One pin design serves five slow-swinging joints on an exhibit arm. In each, a fork of two 5 mm steel plates stands 42 mm apart inside, with reamed 8 mm holes in line.

At four joints a 41 mm long rod end turns between the plates, on two bronze bushes of 8 mm bore. At the fifth, two ball bearings of 8 mm bore sit 17.5 mm either side of the middle.

The pin must not turn in the plates, or it would wear their holes. It must also not pull the plates together, since the parts between them have little side play. A technician has to be able to remove it on site.

The worst case is the ball-bearing joint. A sideways push loads the two bearings with 390 N each, in opposite directions. Sticky drink residue gets everywhere. Fifteen a year.

Drink residue points to stainless steel, and 303 turns and taps well. The loads don't call for hardening.

At the ball bearings, the opposed 390 N forces give about 290 N at each plate, 6 mm away, so 1.7 N m. Even where the pin is hollow from its thread, that is about 41 MPa.

The pin has two diameters. Most of it is ground to 7.96 mm, which runs freely in bushes and bearings and slides through the far plate. The last 5.3 mm is 8.03 mm and presses into the near plate. That one press fit stops it turning, and a tap from the far side frees it.

Both ends are tapped M5, 10 mm deep, for screws whose heads keep the pin from wandering. The pin is 52.6 mm long over plates that measure 52, so the heads seat on the pin and leave the fork unsqueezed. Both ends have a 0.4 mm lead-in.

The model, in build123d:

```python
"""Cross pin."""

from typing import NamedTuple
from build123d import *

PLATE_T = 5
FORK = 21
PIN_D = 8
RUN = 0.04
PIN_FIT = PIN_D + 0.03  # each pin is pressed into the near plate of its fork, so that it turns only in its bushes
LEAD = 0.4
COARSE = {3: 0.5, 4: 0.7, 5: 0.8, 6: 1, 8: 1.25}
DOWN = (0, 0, -1)


def section(*points, ball=0):
    """Half section about Z through (diameter, z) or (diameter, z, chamfer); ball rounds the lower end about the origin."""
    spots, path = [Vector(p[0] / 2, p[1]) for p in points], []
    for k, (p, here) in enumerate(zip(points, spots)):
        path += [here + (other - here).normalized() * p[2] for other in (spots[k - 1], spots[(k + 1) % len(spots)])] if len(p) > 2 else [here]
    with BuildSketch(Plane.XZ) as sketch:
        with BuildLine():
            if ball:
                Polyline((ball, 0), *path, (0, -ball))
                CenterArc((0, 0), ball, -90, 90)
            else:
                Polyline(*path, close=True)
        make_face()
    return sketch.sketch


class Bore(NamedTuple):
    """A hole from its mouth: kind is drill, ream or tap; a blind one is drilled to `drilled` and ends in the drill's point."""

    kind: str
    at: tuple
    along: tuple
    d: float
    depth: float
    drilled: float = 0
    pitch: float = 0
    sink: float = 0

    @property
    def core(self):
        return round(self.d - {"drill": 0, "ream": 0.2 if self.d < 13 else 0.5, "tap": self.pitch - 0.01}[self.kind], 1)


def tap(at, d, depth, along=DOWN, drilled=0, pitch=0):
    return Bore("tap", at, along, d, depth, drilled, pitch or COARSE[d])


def cut_bores(bores):
    for b in bores:
        mouth = [(b.sink, 0), (b.d, (b.sink - b.d) / 2)] if b.sink else [(b.d, 0)]
        pilot = [(b.core, b.depth), (b.core, b.drilled)] if b.drilled > b.depth else []
        point = b.drilled + 0.3 * b.core if b.drilled else b.depth
        revolve(Plane(b.at, z_dir=b.along) * section((0, 0), *mouth, (b.d, b.depth), *pilot, (0, point)), Axis(b.at, b.along), mode=Mode.SUBTRACT)


def turned(*points, bores=(), ball=0):
    with BuildPart() as part:
        revolve(section(*points, ball=ball), Axis.Z)
        cut_bores(bores)
    return part.part


def end_taps(length, d, depth):
    return [tap((0, 0, side * length / 2), d, depth, (0, 0, -side), depth + 3) for side in (1, -1)]


CROSS_PIN_L = 2 * (FORK + PLATE_T) + 0.6  # a cross pin's screws seat on the pin, and don't squeeze the fork
CROSS_PIN_BORES = end_taps(CROSS_PIN_L, 5, 10)

end = CROSS_PIN_L / 2

result = turned((0, -end), (PIN_D - RUN, -end, LEAD), (PIN_D - RUN, FORK), (PIN_FIT, FORK), (PIN_FIT, end, LEAD), (0, end), bores=CROSS_PIN_BORES)
```
